A hollow tower in a wash basin holds a motor, and it needs a lid. The same piece has to carry the touch screen, out toward the basin's near rim.

Take the tower's axis as origin, x along the bed toward the feet, y negative toward the near rim. The tower's top flange measures 92 (x) by 112 mm (y), with M5 threads at x = ±38, y = ±42, and a soft gasket on it.

The screen's housing is 105 (x) by 185 mm (y), centred at x = -13, y = -64. It lies flat on top and has M4 threads in its base at x = -33 and 7, y = -84. It therefore covers two of the lid's screws.

People lean on screens: allow 100 N on its outer edge. Spray and shampoo reach everything. The lid comes off when the motor is serviced.

Lid and bracket lie in one plane, so one flat plate serves: 5 mm stainless 304, laser-cut, coated, with no bend.

The plate is 92 mm wide like the flange and runs 50 mm past it toward the rim. There it widens into a round tongue, 150 × 92 mm. The screen's two 4.5 mm holes lie beyond the flange's edge, so its screws go in from below with the lid in place.

The four lid holes are countersunk to 11.3 mm. Two of them are under the screen, and a raised head would keep it from lying flat. The 5 mm thickness takes the whole countersink and presses the gasket evenly.

100 N on the screen's edge acts 100 mm outside the flange: 10 N m. The plate is 155 mm wide there, with a section modulus of 646 mm³, so it sees 16 MPa.

The model, in CadQuery:

```python
"""Screen stand. Is screwed on the tower as its lid, and reaches out toward the rim.

Drawn level: the tower's axis is at x = 420, y = -208, and the plate's top face at z = 760.
In the bed it leans with the basin's floor, by 2° about the line x = 420, z = 440.
"""

import cadquery as cq

FALL_X = 420
SCREEN_AT = (407, -272, 760)
TONGUE = (150, 92)
STOUT_T = 5
ARCH_X = FALL_X
TOWER_Y = -208
TOWER_FOOT = (92, 112, 12)
TOWER_SCREWS = (76, 84)
CLEAR = {3: 3.4, 4: 4.5, 5: 5.5, 6: 6.6, 8: 9}
SIDES = (-1, 1)


def corners(length, width, centre=(0, 0)):
    return [(centre[0] + a * length / 2, centre[1] + b * width / 2) for a in SIDES for b in SIDES]


TOWER_BOLTS = corners(*TOWER_SCREWS, (ARCH_X, TOWER_Y))
SCREEN_SCREWS = [(s * 20, -20) for s in SIDES]
LID_SINK, STAND_L = 11.3, TOWER_FOOT[1] + 50
TONGUE_AT = (ARCH_X - 34, TOWER_Y + TOWER_FOOT[1] / 2 - STAND_L + TONGUE[1] / 2)

top = cq.Workplane("XY", origin=(0, 0, SCREEN_AT[2]))
tongue = top.pushPoints([TONGUE_AT]).slot2D(*TONGUE).extrude(-STOUT_T)

stand = (
    top.pushPoints([(ARCH_X, TOWER_Y + TOWER_FOOT[1] / 2 - STAND_L / 2)])
    .rect(TOWER_FOOT[0], STAND_L)
    .extrude(-STOUT_T)
    .edges("|Z")
    .fillet(10)
    .union(tongue)
    .pushPoints([(SCREEN_AT[0] + x, SCREEN_AT[1] + y) for x, y in SCREEN_SCREWS])
    .hole(CLEAR[4])
    .pushPoints(TOWER_BOLTS)
    .cskHole(CLEAR[5], LID_SINK, 90)
)

result = stand
```
